The lower end of a hanging ball screw is steadied by this part, which also carries the screw's brake. With the screw's axis as datum, two beams run overhead in x, and M8 slot nuts can be placed along their undersides at y = +205 and -205; the beams end at x = 90, against posts that reach 55 lower than the beams. On the screw sits a 15 x 32 x 9 ball bearing, its upper face level with the beams' undersides. The screw is 1,648 long, fixed at its top, and must be free to grow downward by 1 mm as it warms. Below the bearing a 10 mm journal runs down into the brake, which has a flange of 76 and three M4 screws on a 66 circle. The brake weighs 0.8 kg and holds 2 N m. Foam crumbs fall here. Make 120 a year.

Two beams 410 apart between screw rows and a bearing in the middle call for a flat bridge: 134 x 450 x 12, in 6061. It reaches from x = -45 to 89, and four M8 screws at x = -20 and 65 hold it. Flush with the beams' ends, at x = 90, it would touch the posts and couldn't shift outward when it is lined up with the screw. It ends 1 short of them, and the slot nuts slide along the beams with it, so it can shift outward by 1.

The bearing seat is what needs milling. It is 32 H7 in diameter, so that the outer ring slides in it, and 10 deep from the top, for a bearing 9 wide, so the screw can grow by 1. That covers about 50 K: 1,648 x 11.7 x 10⁻⁶ x 50 = 0.96 mm. Under the seat a 2 mm floor remains with a 27 bore, which the journal passes freely. A chamfer of 0.5 leads the bearing in. Nothing covers the bearing from above, so it must be a sealed one, 6002-2RS, which keeps the crumbs out of its balls and off the brake.

The brake screws into three M4 threads cut through the full 12. Its 2 N m gives 2,000 / 33 / 3 = 20 N a screw, so the plate's thickness comes from the seat and not from the load.

The model, in CadQuery:

```python
"""Foot plate."""

import cadquery as cq

SIDES = (-1, 1)
CLEARANCE = {3: 3.4, 4: 4.5, 5: 5.5, 6: 6.6, 8: 9, 10: 11}
LEAD_IN = 0.5  # chamfer at the mouth of a seat
CELL = 40
EDGE_BREAK = 0.3  # on cut edges that a hand meets, of pieces too large to be tumbled
CROSSBEAM_Y = 225
PLATE_T = 12
BEARING = (15, 32, 9)  # 6002: bore, outside, width
CARTRIDGE_BORE = 27
FOOT_PLATE_XS = (-45, 89)  # 1 short of the posts, so that it can shift outward to line up with the screw
FOOT_PLATE_SCREWS = [(x, s * (CROSSBEAM_Y - CELL / 2)) for x in (-20, 65) for s in SIDES]
BRAKE_PCD = 66
FOOT_SEAT_DEPTH = BEARING[2] + 1  # the floating bearing may move 1 as the screw warms

plate = (
    cq.Workplane("XY")
    .center(sum(FOOT_PLATE_XS) / 2, 0)
    .rect(FOOT_PLATE_XS[1] - FOOT_PLATE_XS[0], 2 * CROSSBEAM_Y)
    .extrude(PLATE_T)
    .edges("|Z")
    .fillet(6)
    .faces("<Z or >Z")
    .edges()
    .chamfer(EDGE_BREAK)
)

# bearing seat
plate = (
    plate.faces(">Z")
    .workplane(origin=(0, 0, PLATE_T))
    .cboreHole(CARTRIDGE_BORE, BEARING[1], FOOT_SEAT_DEPTH)
    .faces(">Z")
    .edges(cq.selectors.RadiusNthSelector(-1))
    .chamfer(LEAD_IN)
)

# M8 clearance holes for the screws, M4 threads for the brake
plate = (
    plate.faces(">Z")
    .workplane(origin=(0, 0, PLATE_T))
    .pushPoints(FOOT_PLATE_SCREWS)
    .hole(CLEARANCE[8])
    .faces(">Z")
    .workplane(origin=(0, 0, PLATE_T))
    .polarArray(BRAKE_PCD / 2, 0, 360, 3)
    .hole(4)
)

result = plate
```
